A rotor nacelle on a drone tilts through 120° about a fixed 12 mm axle. This gear stays still on the axle while a servo-driven pinion rolls round it. Distances x run along the axle, outboard from the nacelle's mid-plane.

- Pinion: 20 teeth, module 0.8, steel, 24 mm from the axle's axis, face from x −2.5 to 4.5. With the nacelle level, it presents a tooth gap 135° round from the cross pin.
- A 3 mm hardened pin crosses axle and gear at x 8.
- A bearing's inner ring, 12 mm bore, starts at x 13 and needs a stop on this side. Its outer ring must not be touched.
- Room: 34.8 mm diameter round the teeth, from x −3; a wall at x 12 has an 18.6 mm opening.
- Peak torque 4.8 N m, either way, often reversed; some dust.
- 480 a year, four in each aircraft.

Centre distance and pinion fix 40 teeth and a 32 mm pitch circle. At peak the tooth force is 4.8 / 0.016 = 300 N. A 6 mm face, x −2 to 4, stays within the pinion's and gives about 160 MPa at the root. 7075-T6 stands that once, at a third of steel's weight, and hard anodising would protect the flanks from the steel pinion. But the torque often reverses, and the alloy's fatigue strength is about 160 MPa polished and roughly 100 MPa once hard anodised: at peak its teeth would be some 60% over it and could crack. So the gear is of 42CrMo4, good for over 400 MPa reversed. It is cut from bar already quenched and tempered, so no heat treatment warps the teeth after hobbing. Grease on the flanks keeps down wear, and a film of it elsewhere keeps off rust. Each gear weighs 39 g instead of 14 g, which adds 100 g to each aircraft.

Blank, hub and 12.02 mm bore are turned in one chucking, so the teeth run true to the axle once hobbed. Only part of the rim is used, but hobbing cuts the full circle anyway.

The hub is 17 mm across and stops at x 11.5, short of the wall. From there a 14.5 mm nose runs to 12.95 and backs only the bearing's inner ring. The cross hole is 2.98 mm, a press fit; at peak the pin shears at 57 MPa. It lines up with a tooth, so a tooth faces the pinion's gap 15 pitches round.

CAD program (FreeCAD, mm):

```python
"""Tilt wheel, of quenched and tempered 42CrMo4, its flanks greased.
Its z is the brief's x, from the same mid-plane; the cross pin lies along the program's own x."""

import math
import FreeCAD as App
import Part
from FreeCAD import Vector

PIN_PRESS = 0.02  # dowels in their reamed holes
CHEEK_OUT = 18
TILT_BEARING = (12, 21, 5)
MODULE = 0.8
WHEEL_TEETH = 40
BACKLASH = 0.04
WHEEL_FACE, WHEEL_HUB, CROSS_PIN_X, CROSS_PIN = (-2, 4), (17, 11.5), 8, (3, 30)


def polar(r, degrees, z=0):
    return Vector(r * math.cos(math.radians(degrees)), r * math.sin(math.radians(degrees)), z)


def length(run):
    return run[1] - run[0]


def bore(d, run):
    """A cylinder along z."""
    return Part.makeCylinder(d / 2, length(run), Vector(0, 0, run[0]))


def gear(teeth, run):
    """Involute teeth of 20 degrees, one of them on +x."""
    pitch, angle = MODULE * teeth / 2, math.radians(20)
    base, root, tip = pitch * math.cos(angle), pitch - 1.25 * MODULE, pitch + MODULE

    def half_angle(r):
        a = math.acos(min(base / r, 1))
        return math.degrees((math.pi * MODULE / 2 - BACKLASH) / (2 * pitch) + math.tan(angle) - angle - math.tan(a) + a)

    def flank(at, way):
        curve = Part.BSplineCurve()
        curve.interpolate([polar(r, at + way * half_angle(r), run[0]) for r in radii])
        return curve.toShape()

    def arc(r, start, end):
        return Part.Arc(polar(r, start, run[0]), polar(r, (start + end) / 2, run[0]), polar(r, end, run[0])).toShape()

    radii = [root + (tip - root) * k / 5 for k in range(6)]
    edges = []
    for k in range(teeth):
        at = 360 * k / teeth
        edges += [
            flank(at, -1),
            arc(tip, at - half_angle(tip), at + half_angle(tip)),
            flank(at, 1),
            arc(root, at + half_angle(root), at + 360 / teeth - half_angle(root)),
        ]
    return Part.Face(Part.Wire(edges)).extrude(Vector(0, 0, length(run)))


WHEEL_BORE, WHEEL_LEAD_IN = TILT_BEARING[0] + 0.02, 0.4
WHEEL_NOSE = (14.5, CHEEK_OUT - TILT_BEARING[2] - 0.05)  # backs the inner ring of the outboard bearing

wheel = gear(WHEEL_TEETH, WHEEL_FACE)
wheel = wheel.multiFuse([bore(d, (WHEEL_FACE[1], end)) for d, end in (WHEEL_HUB, WHEEL_NOSE)]).removeSplitter()
wheel = wheel.cut(bore(WHEEL_BORE, (WHEEL_FACE[0] - 1, WHEEL_NOSE[1] + 1)))
rims = [e for e in wheel.Edges if isinstance(e.Curve, Part.Circle) and abs(e.Curve.Radius - WHEEL_BORE / 2) < 0.01]
wheel = wheel.makeChamfer(WHEEL_LEAD_IN, rims)
wheel = wheel.cut(
    Part.makeCylinder(
        (CROSS_PIN[0] - PIN_PRESS) / 2, 2 * WHEEL_HUB[0], Vector(-WHEEL_HUB[0], 0, CROSS_PIN_X), Vector(1, 0, 0)
    )
)

result = wheel
Part.show(result)
```
